Small friction cylinders hold the poses of a desk model. Each needs a front end that houses the rubber rings gripping its rod and takes the screw-in gland that presses them.

Measured back from this piece's front face:

- Rod: 2 mm. Rings: 1 mm cord, to be squeezed by about a fifth.
- The barrel is 5.2 mm in diameter, with a 3.5 mm nose that forms the floor under the rings. The nose's end is 5.7 mm back in cylinders with one ring and 6.4 mm in the one with two. The nose is 3.3 and 2.6 mm long respectively.
- The gland has an M4 × 0.5 thread that reaches 3.8 mm deep when fully home, with a plain tip ahead of it, 3.3 mm in diameter and 1.2 mm long.
- The outside must run on flush from the barrel.
- Load: up to 6.5 N of rod drag. The end stops are elsewhere.
- 75 a year, three to a model; one design for all three cylinders.

A flush outside of 5.2 mm leaves 0.6 mm beside an M4 thread. Resin that thin would strip, so this is turned from brass bar, then painted black to match the barrel.

The ring sets the bore: 2 mm of rod plus twice 0.8 mm of squeezed cord gives 3.6 mm. The same bore runs right through and slips over the barrel's 3.5 mm nose with room for glue. Even the shorter nose offers about 29 mm² of bond. It bears the rod's drag of 6.5 N and also the gland's thrust on the rings. At a friction of 0.3, low for dry rubber, that drag takes about 1.8 MPa between the rod and 12 mm² of rubber, which on the rings' 7 mm² end face makes 12 N. Together, 19 N stresses the glue by only 0.7 MPa.

Both ring arrangements add up to the same length, 5.7 + 3.3 and 6.4 + 2.6, so one 9 mm piece serves all three cylinders.

The thread is tapped 4.3 mm deep, one pitch more than the gland uses. The gland therefore never runs into the tap's lead. The rings stop it before it is home, though: there, each would have 0.7 × 0.8 mm, or 0.56 mm², for a cord of 0.79 mm² section. So the gland is turned only until the rod drags as it should; forcing it further could push this piece off its glue.

CAD program (CadQuery, mm):

```python
"""Stuffing box. The barrel's front end, flush with it: of brass, as so thin a wall of resin bears no thread."""

import cadquery as cq

LARGE = dict(seat=3.6, thread=4, barrel=5.2, box=9)
GLAND_SPIGOT = 5
GLAND_NOSE = 1.2
GLAND_PITCH = 0.5
GLAND_THREAD = GLAND_SPIGOT - GLAND_NOSE
BOX_THREAD = GLAND_THREAD + GLAND_PITCH  # the tap's lead lies beyond the closed gland's full thread

size = LARGE

result = (
    cq.Workplane("XY")
    .circle(size["barrel"] / 2)
    .extrude(-size["box"])
    .faces(">Z")
    .workplane()
    .cboreHole(size["seat"], size["thread"], BOX_THREAD)
)
```
